- Job: hold the end of an open toothed belt that drives an axis of a handling robot. The same part serves three belt ends.
- Belts: HTD 8M, 25 or 30 mm wide. Pitch is 8 mm, the body 2.2 mm thick, and the teeth stand 3.4 mm high and about 5 mm wide.
- Mating parts: the belt's smooth back lies on a flat seat or backing plate. Four M5 screws draw the jaw and that surface together. From the middle of the clamped length they stand 20 mm to each side of the belt's centre line and 16 mm each way along it.
- Load: a pull of up to 2.4 kN along the belt, rising and falling with every cycle.
- The belt must come out again with hand tools.
- Indoor use beside moulding machines.
- 1500 a year.

Friction alone should not hold 2.4 kN, so the jaw takes the belt by its teeth. Six grooves at 8 mm pitch fill a length of 48 mm and leave 400 N for each tooth. The ribs between the 5.2 mm grooves are 2.8 mm wide, those at the ends 1.4 mm. Even there, over a 25 mm belt, 400 / (1.4 × 25) gives 11 MPa of shear, which is little for 6061-T6. Bending asks more of this rib, which stands 3.4 mm high: with the tooth's push at half that height, 400 × 1.7 / (25 × 1.4² / 6) gives 83 MPa. That is under a third of the yield strength, about 275 MPa. As the pull comes and goes, the stress swings by 42 MPa about its mean, against a fatigue strength of about 95 MPa, so the rib holds.

The grooves are 3.4 mm deep, like the teeth, so the jaw's face also presses on the belt between them. Behind the grooves 4 mm of metal remains, for 7.4 mm in all.

The jaw is 50 mm wide. Between its 5.5 mm screw holes 34.5 mm stays free, so the 30 mm belt passes uncut. The grooves run out at both sides, so a cutter can pass straight through and either belt width fits. It is milled from a block in two set-ups.

CAD program (OpenSCAD, mm):

```openscad
// Belt jaw.

$fn = 96;

CLEAR_5 = 5.5;
BELT_PITCH = 8;
BELT_TOOTH = 3.4;
GROOVE_D = 5.2;
JAW_W = 50;
JAW_L = 48;
JAW_T = 7.4;
JAW_SCREWS = [for (u = [-20, 20], v = [-16, 16]) [u, v]];
eps = 0.01;

// Six of them take the teeth of an HTD 8M belt.
module jaw_grooves(length) {
    count = floor(JAW_L / BELT_PITCH);
    for (i = [0 : count - 1])
        translate([-length / 2, (i - (count - 1) / 2) * BELT_PITCH - GROOVE_D / 2, -eps])
            cube([length, GROOVE_D, BELT_TOOTH + eps]);
}

module belt_jaw() {
    difference() {
        translate([-JAW_W / 2, -JAW_L / 2, 0])
            cube([JAW_W, JAW_L, JAW_T]);
        jaw_grooves(JAW_W + 2 * GROOVE_D);
        for (p = JAW_SCREWS)
            translate([p[0], p[1], -eps])
                cylinder(d = CLEAR_5, h = JAW_T + 2 * eps);
    }
}

belt_jaw();
```
